A turning arm hangs from a vertical shaft that runs in two flange bearings, one above and one below a boom made of 5 mm plate. The boom is too thin to hold the bearings' bolts. This part gives each bearing its seat.

- Boom: 180 mm wide, flat where the part sits.
- Bearing flange: 175 mm square, 18 mm thick, four M16 x 35 bolts on a 143 mm square, each with a 3 mm washer.
- Two 8 mm dowels, 79 mm either side of the shaft's axis along the boom, enter 12 mm deep.
- A spacer of 70 mm diameter turns in the middle.
- Both bearings must share one axis after the boom is finished.
- Side load 6.3 kN, 29 mm off the seat, going round with each turn. At the upper bearing a drive chain adds up to 10 kN along the boom when the brake closes.
- Needed: 80 a year.

The bolts decide the thickness. An M16 x 35 passes a 3 mm washer and an 18 mm flange, which leaves 14 mm for thread. At 15 mm thick the pad takes all of it, and the bolt stops short of the boom's wall.

The blank is laser cut from S235, which welds readily to the boom. At 200 mm square it shows 12.5 mm round the bearing's flange and reaches 10 mm past each side of the boom. The 80 mm centre hole clears the spacer by 5 mm all round.

Welding pulls the boom out of true, so holes made beforehand would not line up. The M16 threads and the dowel holes are therefore made afterwards, in one jig for both pads. The core holes for the M16 threads must run on through the boom's 5 mm wall, and the tap must follow until its whole lead is past the pad: at least 19 mm deep with a bottoming tap, whose lead is 3 to 4 mm, and deeper with any other. If it stopped at the wall, even a bottoming tap would leave the last 3 to 4 mm without full thread, and the bolt would jam there before it clamps. The dowel holes are reamed 0.03 mm under size, so the dowels press in and set the common axis; the bolts only clamp.

CAD program (CadQuery, mm):

```python
"""Bearing pad."""

import cadquery as cq


def grid(xs, ys):
    return [(x, y) for y in ys for x in xs]


def both(size):
    return -size, size


PRESS = 0.03
PAD, PAD_T, SHAFT_HOLE = 200, 15, 80
HUB_BOLTS = grid(both(71.5), both(71.5))
HUB_DOWELS = grid([0], both(79))
HUB_DOWEL = 8

result = (
    cq.Workplane("XY")
    .box(PAD, PAD, PAD_T, centered=(True, True, False))
    .edges("|Z")
    .fillet(6)
    .faces(">Z")
    .workplane(origin=(0, 0, PAD_T))
    .hole(SHAFT_HOLE)
    .pushPoints(HUB_BOLTS)
    .hole(16)
    .faces(">Z")
    .workplane(origin=(0, 0, PAD_T))
    .pushPoints(HUB_DOWELS)
    .hole(HUB_DOWEL - PRESS)
)
```
